A robot collision sensor needs a seat for its breakaway head. Take the housing ledge on which the seat rests as zero, plus toward the robot.

Below the ledge the housing bore is 140 mm; above it there is room to 172 mm. Six M5 screws (45°, then every 60°) and two 6 mm dowels, 4 mm proud (15°, 195°), stand on 152 mm. The head's flat land, 122 mm across, rests at −8, and its rim is 127.8 mm. Its 69.8 mm neck passes down the axis, with a 5 mm fillet under the head.

Five conical studs on a 104 mm circle, at 90°, 130°, 220°, 290° and 345°, locate the head with 0.02 mm of height to spare. They are 3.2 mm high, with 42° flanks, 6.5 mm flat tips and 5.5 mm edge radii. A rubber wiper, 88 × 1.5 mm, lies at −15.3. The housing's underside is a 4° cone, at −13 on its 200 mm rim and −15.1 at the bore; the seat's underside carries it on inward. From below, the tool plate's 76 mm hub rises to −16.5 at full stroke.

The head presses with 7,080 N, rocks on its edge and twists out at 450 Nm. Make 300 a year.

The studs climb out over the seat lips under full load and the head rocks on a narrow edge, so the surface must be hard. I use O1 tool steel, turned and milled soft, hardened through to 60 HRC and blackened. Hardening distorts it, so pilot, flange and cup are ground afterwards.

The cup is 128 mm wide, which lets its wall take side loads from the head's rim. The bore is 80 mm, just clear of the neck's fillet. Between bore and wall there is room for round seats 22 mm across with 5.5 mm lips. They are 3.6 mm deep, so the stud tips never touch bottom.

Round seats can be ground from above with a dressed wheel, in the same set-up as the dowel hole and slot. That keeps their positions true to each other. The slot is open to the rim so that the wheel can run out.

The model, in FreeCAD:

```python
"""Seat ring. The hard cup in which the head sits. Origin: the middle of the flange's underside, which rests on the ledge.

HUB_TOP and the heights named _Z count from the tool plate's lower face, 52 below the ledge.
"""

import FreeCAD as App
import Part
from FreeCAD import Vector
from math import cos, radians, sin, tan

OUTER_D = 200
SEAM_Z = 66.5
CONE = 4  # degrees, of the housing's underside, which the ring's carries on
EDGE = 0.4
LEAD_IN = 1
PILOT_PLAY = 0.2  # comes off each pilot: it only leads two pieces together, and their dowels place them
SLOT_TRAVEL, SLOT_PLAY = 1, 0.03  # of each pair of dowels, one meets a round hole and the other a radial slot
ROOT_R = 0.8  # inside corners of hardened pieces
DRILL_POINT = 140
CLEARANCE = {3: 3.4, 5: 5.5, 6: 6.6, 8: 9, 10: 11}
HUB_TOP = 26
PILOT_DEPTH = 2
NECK_L = 20
STUD_CIRCLE, STUD_FLANK = 104, 42  # 7080 N and 170 of seal drag x 52 mm x tan (42 + 8 for greased friction) = 449 Nm
STUD_ANGLES = (90, 130, 220, 290, 345)  # no two gaps are alike: away from home the other studs carry the head level over a wrong seat
STUD_H = 3.2
STUD_TIP_D = 6.5
LIP_R = 5.5  # on stud and seat alike: under 4200 MPa as they pass each other under the head's 7080 N
STUD_PLAY = 0.02  # in height, more than grinding scatters, so that the land always bears; it leaves 0.02 or 1.5 arcminutes each way
SEAT_DEPTH, SEAT_R = 3.6, 1
RING_D = 140
RING_BORE = 80
CUP_D, CUP_R = 128, 0.5
FLANGE_D, FLANGE_T = 164, 4
RING_CIRCLE = 152
RING_SCREW = 5
DOWEL_D = 6
DOWEL_ANGLES = (15, 195)
DUST_D, DUST_T, DUST_Z = 88, 1.5, 36.7  # the dust ring and its groove, clear of the plate's hub at full stroke
HOUSING_T = 27.5
ROOM_DEPTH = 14.5
MOUNT_ANGLES = range(45, 360, 60)
R = OUTER_D / 2
SLOPE = tan(radians(CONE))
STEM_Z = HUB_TOP - PILOT_DEPTH
LAND_Z = STEM_Z + NECK_L
FLANK_SLOPE, LIP_TANGENT = tan(radians(STUD_FLANK)), tan(radians(STUD_FLANK / 2))
STUD_KNEE = STUD_TIP_D / 2 + LIP_R * LIP_TANGENT
SEAT_KNEE = STUD_KNEE + (STUD_H + STUD_PLAY) / FLANK_SLOPE
SEAT_MOUTH = SEAT_KNEE + LIP_R * LIP_TANGENT
LEDGE_Z = SEAM_Z - ROOM_DEPTH
RING_SLOT_REACH = (FLANGE_D - RING_CIRCLE) / 2
UP = Vector(0, 0, 1)


def polar(r, angle, z=0):
    return Vector(r * cos(radians(angle)), r * sin(radians(angle)), z)


def circle_of(diameter, angles, z=0):
    return [polar(diameter / 2, a, z) for a in angles]


def cone_z(r):
    """The height of the conical underside at a radius, from the seam: the housing's top face, 14.5 above the ledge."""
    return -HOUSING_T - (R - r) * SLOPE


def point_length(d, angle=DRILL_POINT):
    return d / 2 / tan(radians(angle / 2))


def chamfer(corner, back, on, size):
    """The two ends of a chamfer; back and on are the directions of the corner's sides."""
    return [corner + back * size, corner + on * size]


def fillet(corner, back, on, size):
    """The start, middle and end of a fillet's arc."""
    half = back.getAngle(on) / 2
    inward = (back + on).normalize()
    reach = size / tan(half)
    return [corner + back * reach, corner + inward * (size / sin(half) - size), corner + on * reach]


def outline(*corners):
    """A face in the XZ plane through corners (x, z), or (x, z, chamfer or fillet, size)."""
    points = [Vector(c[0], 0, c[1]) for c in corners]
    runs = []
    for i, c in enumerate(corners):
        if len(c) == 4:
            back = (points[i - 1] - points[i]).normalize()
            on = (points[(i + 1) % len(points)] - points[i]).normalize()
            runs.append(c[2](points[i], back, on, c[3]))
        else:
            runs.append([points[i]])
    edges = []
    for i, run in enumerate(runs):
        if len(run) == 3:
            edges.append(Part.Arc(*run).toShape())
        elif len(run) == 2:
            edges.append(Part.LineSegment(*run).toShape())
        edges.append(Part.LineSegment(run[-1], runs[(i + 1) % len(runs)][0]).toShape())
    return Part.Face(Part.Wire(edges))


def turned(section):
    return section.revolve(Vector(0, 0, 0), UP, 360)


def hole(d, depth, mouth=EDGE, point=DRILL_POINT):
    """A drilled hole down from z = 0 with a countersunk mouth."""
    return turned(outline((0, 0), (d / 2 + mouth, 0), (d / 2, -mouth), (d / 2, -depth), (0, -depth - point_length(d, point))))


def dowel_slot(d, depth, reach):
    """A slot along x, out past reach, down from z = 0, with a chamfered mouth: its flanks hold a dowel, and its length takes up the pair's distance."""
    start, flank = -SLOT_TRAVEL / 2, (d + SLOT_PLAY) / 2
    half = Part.Face(Part.makePolygon([
        Vector(start, 0, 0), Vector(start, flank + EDGE, 0), Vector(start, flank, -EDGE),
        Vector(start, flank, -depth), Vector(start, 0, -depth), Vector(start, 0, 0)]))
    end = half.revolve(Vector(start, 0, 0), UP, 180)
    side = half.extrude(Vector(reach + d / 2 - start, 0, 0))
    return end.multiFuse([side, side.mirror(Vector(0, 0, 0), Vector(0, 1, 0))]).removeSplitter()


def seat_ring_section():
    pilot, floor, wall = (RING_D - PILOT_PLAY) / 2, LAND_Z - LEDGE_Z, CUP_D / 2
    return outline(
        (RING_BORE / 2, cone_z(RING_BORE / 2) + ROOM_DEPTH, chamfer, EDGE), (pilot, cone_z(pilot) + ROOM_DEPTH, chamfer, EDGE),
        (pilot, 0, fillet, ROOT_R), (FLANGE_D / 2, 0, chamfer, EDGE), (FLANGE_D / 2, FLANGE_T, chamfer, EDGE),
        (wall, FLANGE_T, chamfer, LEAD_IN), (wall, floor, fillet, CUP_R), (RING_BORE / 2, floor, chamfer, EDGE))


def detent_seat_section():
    """A conical seat with a round lip, under z = 0."""
    beyond = SEAT_MOUTH + EDGE
    return outline((0, LEAD_IN), (beyond, LEAD_IN), (beyond, 0), (SEAT_KNEE, 0, fillet, LIP_R),
                   (SEAT_KNEE - SEAT_DEPTH / FLANK_SLOPE, -SEAT_DEPTH, fillet, SEAT_R), (0, -SEAT_DEPTH))


seat = turned(detent_seat_section())
at_hole, at_slot = circle_of(RING_CIRCLE, DOWEL_ANGLES, FLANGE_T)

part = turned(seat_ring_section())
part = part.cut([seat.translated(p) for p in circle_of(STUD_CIRCLE, STUD_ANGLES, LAND_Z - LEDGE_Z)])
part = part.cut(Part.makeCylinder(DUST_D / 2, DUST_T, Vector(0, 0, DUST_Z - LEDGE_Z)))

screw_hole = hole(CLEARANCE[RING_SCREW], FLANGE_T)
part = part.cut([screw_hole.translated(p) for p in circle_of(RING_CIRCLE, MOUNT_ANGLES, FLANGE_T)])
part = part.cut(hole(DOWEL_D, FLANGE_T).translated(at_hole))

# open to the rim, where the grinding wheel runs out
slot = dowel_slot(DOWEL_D, FLANGE_T + 1, RING_SLOT_REACH)
part = part.cut(slot.transformed(App.Placement(at_slot, App.Rotation(UP, DOWEL_ANGLES[1])).toMatrix()))

result = part.removeSplitter()
Part.show(result)
```
